- Turns the lead screw that sets a mower's cutting height, a few times a day.
- Meshes with a plastic pinion: 18 teeth, module 1, 20° pressure angle, 5 mm wide, on an axis 26 mm away. The pinion gives 0.15 N m at up to 200 rpm, in both directions.
- Sits on the screw's end: 4.95 mm across with a flat 0.5 mm deep, 5 mm long. It must stay on without a fastener.
- Datum: top of the bearing boss under it, z 0. The flat runs from z 1 to 6; a cover's ceiling is at z 7.2, its wall 19 mm from the axis.
- Dry and closed in; no relubrication.
- One per mower: 60,000 a year.

The axes and the pinion settle the teeth: 2 × 26 − 18 = 34, at module 1. The gear then passes 0.15 × 34 / 18 = 0.28 N m to the screw, which is 17 N at the teeth. Over a 5 mm face that bends a tooth with about 9 MPa, easy for acetal, which in such brief use also runs dry against another plastic gear. It is moulded with its teeth finished.

The teeth are thinned by 0.1 mm for backlash, so that moulding scatter and warmth don't make them bind.

A solid disc 5 mm thick would shrink unevenly and pull the teeth out of round. I hollow it from one side to a 2 mm web, which leaves a rim of about 2.5 mm under the teeth and a 2 mm wall round the bore. The D-shaped bore is 0.09 mm smaller than the shaft. It drives by the flat and holds by its own grip.

CAD program (FreeCAD, mm):

```python
"""Lift gear. Its underside is on z 0 here, which is z 1 from the brief's datum; the hollow side faces up."""

import math
import FreeCAD as App
import Part
from FreeCAD import Vector

GEAR_MODULE = 1
GEAR_TEETH = (18, 34)
GEAR_WIDE = 5
GEAR_BACKLASH = 0.2
LIFT_JOURNAL = 4.95
SHAFT_FLAT = 0.5


def polar(r, degrees):
    return Vector(r * math.cos(math.radians(degrees)), r * math.sin(math.radians(degrees)), 0)


def gear_face(teeth, turn):
    """Involute teeth at 20 degrees, thinned for backlash."""
    pitch = GEAR_MODULE * teeth / 2
    base, root, tip = pitch * math.cos(math.radians(20)), pitch - 1.25 * GEAR_MODULE, pitch + GEAR_MODULE

    def involute(r):
        a = math.acos(min(base / r, 1))
        return math.tan(a) - a

    def half(r):
        return math.degrees((math.pi * GEAR_MODULE / 2 - GEAR_BACKLASH / 2) / (2 * pitch) + involute(pitch) - involute(r))

    start, edges = max(base, root), []
    for k in range(teeth):
        middle = turn + k * 360 / teeth
        up = [polar(r, middle - half(r)) for r in (start, (start + tip) / 2, tip)]
        down = [polar(r, middle + half(r)) for r in (tip, (start + tip) / 2, start)]
        feet = [polar(root, middle - half(start)), polar(root, middle + half(start)), polar(root, middle + 360 / teeth - half(start))]
        if base > root:
            edges.append(Part.LineSegment(feet[0], up[0]).toShape())
        edges += [Part.Arc(*up).toShape(), Part.LineSegment(up[2], down[0]).toShape(), Part.Arc(*down).toShape()]
        if base > root:
            edges.append(Part.LineSegment(down[2], feet[1]).toShape())
        edges.append(Part.LineSegment(feet[1], feet[2]).toShape())
    return Part.Face(Part.Wire(edges))


teeth = GEAR_TEETH[1]
turn = 180 / GEAR_TEETH[1]
bore = LIFT_JOURNAL
cored = 3.8

wheel = gear_face(teeth, turn).extrude(Vector(0, 0, GEAR_WIDE))

# a D-shaped bore, tight on the shaft
shaft = Part.makeCylinder(bore / 2 - 0.045, GEAR_WIDE)
flat = Part.makeBox(bore, bore, GEAR_WIDE, Vector(bore / 2 - SHAFT_FLAT - 0.02, -bore / 2, 0))
wheel = wheel.cut(shaft.cut(flat))

inner, outer = bore / 2 + 2, GEAR_MODULE * teeth / 2 - cored
hollow = Part.makeCone(outer - 0.1, outer, GEAR_WIDE - 2, Vector(0, 0, 2))
hub = Part.makeCone(inner + 0.1, inner, GEAR_WIDE - 2, Vector(0, 0, 2))
wheel = wheel.cut(hollow.cut(hub))

result = wheel
Part.show(result)
```
